The monitor of a pipe camera is worked outdoors with wet, gloved hands. This part brings finger pressure from the outside of the case to the switches on a board inside.

- Datum: the case's inner face, at the middle of the key panel. Z runs outward.
- Round openings at Y = 0: 11.5 mm at X = -92, -73, -15, 4 and 23. Two crosses of five 8.5 mm openings have their middles at X = -44 and 52, with 10.5 mm between neighbours.
- A 3.5 mm opening for a pilot lamp at X, Y = -82.5, 5.
- The case's front is at Z = 3, and the key panel is sunk 1 mm below it.
- Switch board: 176 x 37 mm, middle at X = -14, face at Z = -5.5, switches 2.5 mm high.
- Eight posts, up to 5 mm thick, join case and board at X = -82.5, -24, 33 and 68, Y = ±12.
- 500 a year.

Fifteen separate caps would each need a guide and a spring. One silicone moulding gives all the keys, their return and a cover over the board, for one simple tool.

A mat 1 mm thick lies under the case and carries the keys, 11 and 8 mm across, with 0.25 mm of room all round. Their tops are flush with the case's front, 1 mm above the sunk panel. They can be felt through a glove, but aren't pressed when the monitor lies on its face.

Under each key a 3 mm stem ends 0.35 mm above its switch, so tolerances don't hold a switch down.

A rim 1.5 mm wide runs round the mat. It is moulded 0.6 mm too tall for the 5.5 mm gap, so case and board clamp it and no glue is needed. Eight 5.4 mm holes pass the posts. Water that gets past the keys can still reach these holes, so the mat keeps off drips only. A small pip fills the lamp's opening.

The part in CadQuery (millimetres):

```python
"""Keypad. The brief's datum lies at X = 0, Y = -78.5, Z = 5 here; the axes run the same way."""

import cadquery as cq

CASE_FRONT = 8
WALL = 3
CEILING_Z = CASE_FRONT - WALL
RECESS = 1
KEY_Y = -78.5
SINGLE_KEYS, KEY_D = (-92, -73, -15, 4, 23), 11
CLUSTERS, CLUSTER_STEP, CLUSTER_KEY_D = (-44, 52), 10.5, 8
LAMP_AT, LAMP_D = (-82.5, KEY_Y + 5), 3
KEY_BOARD = (176, 37)
KEY_BOARD_X = -14
KEY_BOARD_Z = -0.5
KEY_MAT_T = 1
SWITCH_H = 2.5
KEY_GAP, KEY_RIM_SQUEEZE = 0.35, 0.6
KEY_SCREWS = [(x, KEY_Y + y) for x in (-82.5, -24, 33, 68) for y in (-12, 12)]
KEYS = [(x, KEY_Y, KEY_D) for x in SINGLE_KEYS] + [(x + i * CLUSTER_STEP, KEY_Y + k * CLUSTER_STEP, CLUSTER_KEY_D) for x in CLUSTERS for i, k in ((0, 0), (-1, 0), (1, 0), (0, -1), (0, 1))]


def turned(profile):
    return cq.Workplane("XZ").polyline(profile).close().revolve(360, (0, 0, 0), (0, 1, 0))


under, foot, tip = CEILING_Z - KEY_MAT_T, KEY_BOARD_Z - KEY_RIM_SQUEEZE, KEY_BOARD_Z + SWITCH_H + KEY_GAP

pad = (
    cq.Workplane("XY", origin=(KEY_BOARD_X, KEY_Y, foot))
    .rect(*KEY_BOARD)
    .extrude(CEILING_Z - foot)
    .edges("|Z")
    .fillet(2)
)

# the rim is clamped between shell and board
pocket = (
    cq.Workplane("XY", origin=(KEY_BOARD_X, KEY_Y, foot))
    .rect(KEY_BOARD[0] - 3, KEY_BOARD[1] - 3)
    .extrude(under - foot)
    .edges("|Z")
    .fillet(0.5)
)
pad = pad.cut(pocket)

for x, y, d in KEYS:
    key = (
        turned([(0, tip), (1.5, tip), (1.7, under), (d / 2, under), (d / 2, CASE_FRONT), (0, CASE_FRONT)])
        .faces(">Z")
        .edges()
        .chamfer(0.5)
    )
    pad = pad.union(key.translate((x, y, 0)))

# the pilot lamp shines through this pip
pip = (
    cq.Workplane("XY", origin=(*LAMP_AT, under))
    .circle(LAMP_D / 2)
    .extrude(CASE_FRONT - RECESS + 0.4 - under)
    .faces(">Z")
    .edges()
    .chamfer(0.4)
)
pad = pad.union(pip)

screw_holes = (
    cq.Workplane("XY", origin=(0, 0, under))
    .pushPoints(KEY_SCREWS)
    .circle(5.4 / 2)
    .extrude(KEY_MAT_T)
)
result = pad.cut(screw_holes)
```
